Between two elbow plates 41 mm apart, this part carries the turning forearm of a manipulator's master arm: a 25 mm spindle in two 25 × 37 × 7 mm bearings, bent by up to 48 Nm. The plates' front edge is the datum plane and the spindle's axis the centre; idler rims begin 31.5 mm behind the datum, and a pulley carrier lies against the underside, 22 mm below the axis. The forearm's 48 mm drum turns 1.7 mm ahead of the datum with a 5° wide rib that reaches back to 0.2 mm and stands at 227° in mid travel (0° points at one plate, 90° up); it must be stopped 175° either way under 18 Nm, and 80 are needed a year.

Bearing spread is what this block is for, and the idlers leave 31.5 mm. I make it 30 mm long and put a bearing flush with each end, 23 mm between centres, so that 48 Nm alone gives 2.1 kN on each. With the ropes' pull it is at most 3.8 kN, and each bears 4.8.

It is milled from 7075-T6 and anodised. The 41 mm width fills the gap between the plates and leaves only 2 mm beside the bearing seats, but the plates back that wall. The height is 44 mm. Seats of 36.99 mm give a light press, and the 33 mm bore between them forms both shoulders.

M4 threads for the plates enter the sides 17 mm above and below the axis. There the corners are deep enough for 7 mm of thread beside the seat.

The stop is a rib on the front face at 47°, in a corner of the block, 5° wide and 1.5 mm high. 18 Nm puts 0.8 kN on it, which is about 60 MPa of shear at its foot.

The model, in build123d:

```python
"""Elbow block."""

import math
from build123d import *

PIVOT_SEAT, SHOULDER_SEAT, FORK_SEAT, AZIMUTH_SEAT, HUB_SEAT = ((d - 0.01) / 2 for d in (24, 28, 32, 37, 42))  # light press for bearings 6901, 6001, 6201, 6805 and 6905
CHEEK_GAP = 41
BLOCK_L = {"master": 30, "slave": 60}  # the long slave forearm has its bearings 53 apart
BLOCK_H, BLOCK_SCREWS = 44, [(u, v) for u in (-6, -24) for v in (-17, 17)]
AZIMUTH = 175
LUG_ANGLE, LUG_H = 47, 1.5
PITCHES = {2.5: 0.45, 3: 0.5, 4: 0.7, 5: 0.8, 6: 1, 8: 1.25}


def polar(r, angle, about=(0, 0)):
    return about[0] + r * math.cos(math.radians(angle)), about[1] + r * math.sin(math.radians(angle))


def facing(origin, normal):
    return Location(Plane(origin, z_dir=normal))


def section(*corners):
    """A half section (radius, height) to revolve about Z; a third number chamfers that corner."""
    points = []
    for k, corner in enumerate(corners):
        here = Vector(corner[:2])
        ends = (corners[k - 1], corners[(k + 1) % len(corners)])
        points += [here + (Vector(e[:2]) - here).normalized() * corner[2] for e in ends] if len(corner) > 2 else [here]
    return Plane.XZ * Face(Wire.make_polygon(points))


def outline(*corners):
    """A flat outline; a third number rounds that corner."""
    face = Face(Wire.make_polygon([c[:2] for c in corners]))
    for x, y, r in (c for c in corners if len(c) > 2):
        face = face.fillet_2d(r, [face.vertices().sort_by_distance((x, y, 0))[0]])
    return face if face.normal_at().Z > 0 else -face


def hole(d, depth, sink=0, counterbore=None, point=False, above=0):
    """Cuts a hole down from each location: with a 90 degree sink of that diameter, a counterbore (d, depth) or a drill's point."""
    mouth = [(sink / 2, above), (sink / 2, 0), (d / 2, (d - sink) / 2)] if sink else [(d / 2, above)]
    if counterbore:
        mouth = [(counterbore[0] / 2, above), (counterbore[0] / 2, -counterbore[1]), (d / 2, -counterbore[1])]
    points = [(0, above), *dict.fromkeys(mouth), (d / 2, -depth), (0, -depth - 0.3 * d * point)]
    add(Solid.revolve(section(*points), 360, Axis.Z), mode=Mode.SUBTRACT)


def tapped(d, length, above=0):
    """A blind thread, drilled 1.6 pitches deeper."""
    core, depth = (d - PITCHES[d]) / 2, length + 1.6 * PITCHES[d]
    points = [(0, above), (d / 2, above), (d / 2, -length), (core, -length), (core, -depth), (0, -depth - 0.6 * core)]
    add(Solid.revolve(section(*points), 360, Axis.Z), mode=Mode.SUBTRACT)


def stop_rib(angle, inner, outer):
    """The block's rib and the drum's share what the azimuth leaves of a turn."""
    half = (180 - AZIMUTH) / 2 - 0.02
    return outline(*(polar(r, angle + side * half) for r, side in ((inner, -1), (outer, -1), (outer, 1), (inner, 1))))


length = BLOCK_L["master"]

with BuildPart() as part:
    with BuildSketch():
        RectangleRounded(CHEEK_GAP, BLOCK_H, 1)
    extrude(amount=-length)
    hole(33, length)
    with Locations((0, 0, 0), facing((0, 0, -length), (0, 0, -1))):  # seats for 6805 bearings
        hole(2 * AZIMUTH_SEAT, 7, sink=37.6)
    extrude(stop_rib(LUG_ANGLE, 20.5, 27), LUG_H)
    with Locations([facing((side * CHEEK_GAP / 2, v, u), (side, 0, 0)) for side in (1, -1) for u, v in BLOCK_SCREWS]):
        tapped(4, 7.1)

result = part.part
```
